Please design the base of a hand-lever citrus press, 20,000 a year. Measure x rearward from the juice spout's axis and z up from the worktop.

- Column: a vertical 21 mm bar at x = 73. Its end is at z = 25, a 118 degree cone with a 12 mm flat, and its full diameter starts at z = 30. An M10 countersunk bolt (head 22.4 mm, 90 degrees) holds it from below, flush with your underside. An M8 × 10 cone-point screw enters from the rear at z = 42; seated, its tip is 8 mm behind the column's axis.
- Feet: four, at x = -100, y = ±70.5 and x = 87, y = ±65. They hold your underside at z = 9, and each needs a hole 8 mm across and 12 mm deep.
- A 70 mm glass slides in from the front to stand under the spout.

Worst load: 250 N down, 334 mm in front of the column. Expect juice and washing water. Width: 175 mm at most.

The glass needs an open front, so the base is a U. Its bay has a 46 mm radius and ends at x = 41, which leaves 6 mm behind a 70 mm glass, and it flares towards the front.

The load puts 250 × 0.334 = 84 Nm on the socket. I raise the socket to z = 55.5, so it holds the column's full diameter over 25.5 mm. The peak pressure is then 6 × 84,000 / (25.5² × 21) = 37 MPa, which grey cast iron takes easily. The socket's conical floor centres the column's end as the bolt pulls it down.

The same load acts 161 mm in front of the front feet, so a press that only stood on its feet would tip: 250 × 0.161 = 40 Nm pull it forward, and the 6.4 kg of the whole press hold back 11 Nm at most. Two 6.6 mm holes therefore go down through the roof at x = 87, y = ±40, for stainless M6 screws into the worktop. Each screw then holds 250 × 161 / 187 / 2 = 108 N at most. The press's instructions must call for these screws, and 28.5 mm of their length stays above the worktop.

A pad on the socket's rear gives the set screw 11 mm of thread and lets it sit below the surface.

Sand casting suits this shape. The lower half of the mould hollows the underside, without a core, to a 5 mm roof and 6 mm walls, with ribs 5 mm thick and solid bosses at the feet and the bolt. The outside has 6 to 7 degrees of draft. Socket and holes are machined, and powder coat keeps the juice off the iron.

The model, in CadQuery:

```python
"""Base."""

from math import cos, radians, sin, tan
import cadquery as cq

EDGE = 2
REAM_STOCK = 0.4
JIG_POINT = 118
COLUMN_X = 73
COLUMN_D = 21
COLUMN_Z = 25
SEAT_TIP_D = 12
SCREW_D = 8
BASE_SCREW_Z = 42
BOLT_HEAD_D = 22.4
BOLT_HOLE = 11
BOLT_BOSS_D = 33
BASE_Z, BASE_H, BASE_DRAFT, BASE_EDGE = 9, 19.5, 7, 3
BAY_X, BAY_R, BAY_FLARE = -5, 46, 6.5
FLANK, REAR_X = ((-110, 82), (-20, 87), (97, 73)), 107
TIP_R, REAR_R = 6, 12
BASE_WALL, BASE_ROOF, RIB_T, RIB_X = 6, 5, 5, (-25, COLUMN_X)  # hollow and ribbed below
POCKET_R, POCKET_EDGE, POCKET_DRAFT = 4.5, 2.5, 5
SOCKET_W, SOCKET_TOP, SOCKET_DRAFT, SOCKET_EDGE = 37, 55.5, 6, 2
SPINE_W, SPINE_REAR, SPINE_TOP = 25, 96, 52.5  # a pad on the socket's rear takes the set screw
FEET = [(x, side * y) for x, y in ((-100, 70.5), (87, 65)) for side in (-1, 1)]
STEM_HOLE_D, STEM_HOLE, FOOT_BOSS_R = 8, 12, 11
WORKTOP_SCREWS = [(87, side * 40) for side in (-1, 1)]  # M6, they keep the press from tipping forward
WORKTOP_SCREW_HOLE = 6.6
SEAT_SLOPE = 1 / tan(radians(JIG_POINT / 2))
SOCKET_DEPTH = SOCKET_TOP - COLUMN_Z - (COLUMN_D - REAM_STOCK - SEAT_TIP_D) / 2 * SEAT_SLOPE


def drilled(d, depth, point, reamed=None):
    """A blind hole down from the origin, ending in the drill's point; reamed: (diameter, depth) of its wider mouth."""
    wide, deep = reamed or (d, depth)
    outline = [(0, 0), (0, -depth - d / 2 / tan(radians(point / 2))), (d / 2, -depth), (d / 2, -deep), (wide / 2, -deep), (wide / 2, 0)]
    return cq.Workplane("XZ").polyline(list(dict.fromkeys(outline))).close().revolve(360, (0, 0, 0), (0, 1, 0))


def near(shape, *points):
    """The shape's vertex nearest to each point."""
    return [min(shape.Vertices(), key=lambda v: (v.Center() - cq.Vector(*p)).Length) for p in points]


def drafted(outline, top, height):
    """The solid between an outline and its narrower top, which is raised by the height."""
    return cq.Workplane(obj=cq.Solid.makeLoft([outline, top.translate(cq.Vector(0, 0, height))], True))


def base_plan():
    """The outline of the rim, with its corners still sharp and then rounded."""
    other = lambda p: (p[0], -p[1])
    tip, middle, corner = FLANK
    mouth = (BAY_X + BAY_R * sin(radians(BAY_FLARE)), BAY_R * cos(radians(BAY_FLARE)))
    inner_tip = (tip[0], mouth[1] + (mouth[0] - tip[0]) * tan(radians(BAY_FLARE)))
    sharp = (
        cq.Workplane("XY")
        .moveTo(*other(mouth))
        .lineTo(*other(inner_tip))
        .lineTo(*other(tip))
        .threePointArc(other(middle), other(corner))
        .threePointArc((REAR_X, 0), corner)
        .threePointArc(middle, tip)
        .lineTo(*inner_tip)
        .lineTo(*mouth)
        .threePointArc((BAY_X + BAY_R, 0), other(mouth))
        .close()
        .val()
    )
    rounded = sharp
    for point, radius in ((inner_tip, TIP_R), (tip, TIP_R), (corner, REAR_R)):
        rounded = rounded.fillet2D(radius, near(rounded, point, other(point)))
    return sharp, rounded


def base_solid():
    plan = base_plan()[1]
    top = plan.offset2D(-BASE_H * tan(radians(BASE_DRAFT)))[0]
    deck = BASE_Z + BASE_H
    base = drafted(plan, top, BASE_H).translate((0, 0, BASE_Z)).edges(">Z").fillet(BASE_EDGE)
    socket_rear = COLUMN_X + SOCKET_W / 2
    for rear, width, top_z in ((socket_rear, SOCKET_W, SOCKET_TOP), (SPINE_REAR, SPINE_W, SPINE_TOP)):
        block = (
            cq.Workplane("XY", origin=(rear - width / 2, 0, deck))
            .rect(width, width)
            .extrude(top_z - deck, taper=SOCKET_DRAFT)
            .edges("not <Z")
            .fillet(SOCKET_EDGE)
        )
        base = base.union(block)

    def spine_joint(edge):
        """Whether the edge is where the spine meets the socket's sloping rear."""
        c = edge.Center()
        on_rear = abs(c.x - socket_rear + (c.z - deck) * tan(radians(SOCKET_DRAFT))) < 0.05
        return on_rear and abs(c.y) < SPINE_W / 2 and deck + EDGE < c.z < SPINE_TOP + 0.1

    base = base.edges().filter(spine_joint).fillet(EDGE)
    # the foot of the socket and spine
    foot = cq.selectors.BoxSelector(
        (COLUMN_X - SOCKET_W / 2 - 1, -SOCKET_W / 2 - 1, deck - 0.1),
        (SPINE_REAR + 1, SOCKET_W / 2 + 1, deck + 0.1),
        boundingbox=True,
    )
    return base.edges(foot).fillet(EDGE)


def base_hollows():
    """The pockets between rim, ribs and bosses."""
    cells = (
        cq.Sketch()
        .face(base_plan()[0].offset2D(-BASE_WALL)[0])
        .push(FEET)
        .circle(FOOT_BOSS_R, mode="s")
        .reset()
        .push([(COLUMN_X, 0)])
        .circle(BOLT_BOSS_D / 2, mode="s")
        .reset()
        .push([(x, 0) for x in RIB_X])
        .rect(RIB_T, 2 * FLANK[1][1], mode="s")
        .reset()
        .rect(2 * REAR_X, RIB_T, mode="s")
        .clean()
    )
    height = BASE_H - BASE_ROOF
    inset = height * tan(radians(POCKET_DRAFT))
    hollows = []
    for cell in cells.faces().vals():
        for core in cell.outerWire().offset2D(-POCKET_R):
            pocket = drafted(core.offset2D(POCKET_R)[0], core.offset2D(POCKET_R - inset)[0], height)
            hollows.append(pocket.edges(">Z").fillet(POCKET_EDGE).translate((0, 0, BASE_Z)))
    return hollows


base = base_solid()
for hollow in base_hollows():
    base = base.cut(hollow)
base = base.cut(
    drilled(COLUMN_D - REAM_STOCK, SOCKET_DEPTH, JIG_POINT, (COLUMN_D, SOCKET_DEPTH)).translate((COLUMN_X, 0, SOCKET_TOP))
)
base = base.cut(
    cq.Workplane("YZ", origin=(COLUMN_X, 0, BASE_SCREW_Z)).circle(SCREW_D / 2).extrude(SPINE_REAR - COLUMN_X)
)
base = base.faces("<Z").workplane(origin=(COLUMN_X, 0, BASE_Z)).cskHole(BOLT_HOLE, BOLT_HEAD_D, 90)
stem_hole = drilled(STEM_HOLE_D, STEM_HOLE, JIG_POINT).rotate((0, 0, 0), (1, 0, 0), 180)
for x, y in FEET:
    base = base.cut(stem_hole.translate((x, y, BASE_Z)))
base = base.cut(cq.Workplane("XY").pushPoints(WORKTOP_SCREWS).circle(WORKTOP_SCREW_HOLE / 2).extrude(SOCKET_TOP))

result = base
```
